Upper skin for the tapered, welded arm of a sheet loader. It closes the arm between two 6.35 mm side plates whose inner faces are 291.3 mm apart. Each side has three slots, 60.4 mm long and 5.16 mm wide, with their middles 78, 532 and 986 mm from the arm's root plate along the skin. The skin slopes down by 9 degrees toward the nose.

A cable chain comes down into the arm against the root plate. Seen from below with the root upward, its middle is 86 mm to the right of the arm's; it needs 87 mm of width and 35 mm from the root plate.

The front edge should end about 1,070 mm from the root; nothing supports it and hands reach past it to the valves. At the root the skin is pulled with about 10 kN. 20 a year.

The pull is mild. Even where the chain's opening cuts the plate down to 203 mm, 10 kN over 203 x 4.76 mm is about 10 MPa. So the gauge follows from welding and stiffness: 4.76 mm mild steel fits the slots with 0.2 mm at each face and doesn't buckle easily when welded.

The outline is laser-cut with three 60 mm tabs on each side. They place the skin between the sides without a jig. The tabs end 0.5 mm short of the sides' outer faces, which leaves a recess to fill with plug welds.

The chain's opening is a notch from the root edge, 88 mm wide and 42 mm deep. It ends before the first tabs begin at 48 mm.

At the nose the plate is bent down by 81 degrees. With the 9 degree slope, the lip stands upright. It stiffens the free edge and puts a rounded bend at the front instead of a cut edge.

CAD program (FreeCAD, mm):

```python
"""Arm top. Drawn upside down: its lip is bent up from here."""

import FreeCAD as App
import Part
from FreeCAD import Vector


T5 = 4.76
T6 = 6.35
T10 = 9.53


def bend_radius(t):
    """Inside a bend on the brake."""
    return {T5: 6, T6: 9, T10: 15}.get(t, t)


def setback(t):
    """From a right-angled bend's outer face to where the sheet is flat again."""
    return bend_radius(t) + t


ARM_W = 304
ARM_SLOPE = 9
ARM_IN = ARM_W - 2 * T6
SKIN_TABS = (78, 532, 986)
TAB_L = 60
TOP_SKIN_L = 1062
LIP = 26
LIFT_CHAIN_X = -86
LIFT_CHAIN_W = 80
LIFT_CHAIN_H = 32


def flange(y, w, h, t, angle=90):
    """Bends a flange up from the edge at y of a sheet, which lies on its +y side. The flat part of the flange is w wide and h high."""
    hinge = Vector(0, y, setback(t))
    axis = Vector(-1, 0, 0)
    edge = Part.Face(Part.makePolygon([
        Vector(-w / 2, y, 0),
        Vector(w / 2, y, 0),
        Vector(w / 2, y, t),
        Vector(-w / 2, y, t),
        Vector(-w / 2, y, 0),
    ]))
    bend = edge.revolve(hinge, axis, angle)
    leaf = Part.makeBox(w, h, t, Vector(-w / 2, y - h, 0)).rotated(hinge, axis, angle)
    return bend.fuse(leaf)


def skin(length):
    """A plate between the arm's sides, with its tabs; y runs to the root."""
    plate = Part.makeBox(ARM_IN, length, T5, Vector(-ARM_IN / 2, -length, 0))
    tab_w = ARM_W - 1
    tabs = [Part.makeBox(tab_w, TAB_L, T5, Vector(-tab_w / 2, -y - TAB_L / 2, 0)) for y in SKIN_TABS]
    return plate.multiFuse(tabs)


top = skin(TOP_SKIN_L)
top = top.fuse(flange(-TOP_SKIN_L, ARM_IN, LIP - setback(T5), T5, 90 - ARM_SLOPE)).removeSplitter()

pocket_w = LIFT_CHAIN_W + 8
pocket_h = 2 * LIFT_CHAIN_H + 20
pocket = Part.makeBox(pocket_w, pocket_h, T5, Vector(-LIFT_CHAIN_X - pocket_w / 2, -pocket_h / 2, 0))
pocket = pocket.makeFillet(4, [e for e in pocket.Edges if e.BoundBox.ZLength > T5 / 2])
top = top.cut(pocket).removeSplitter()

result = top
Part.show(result)
```
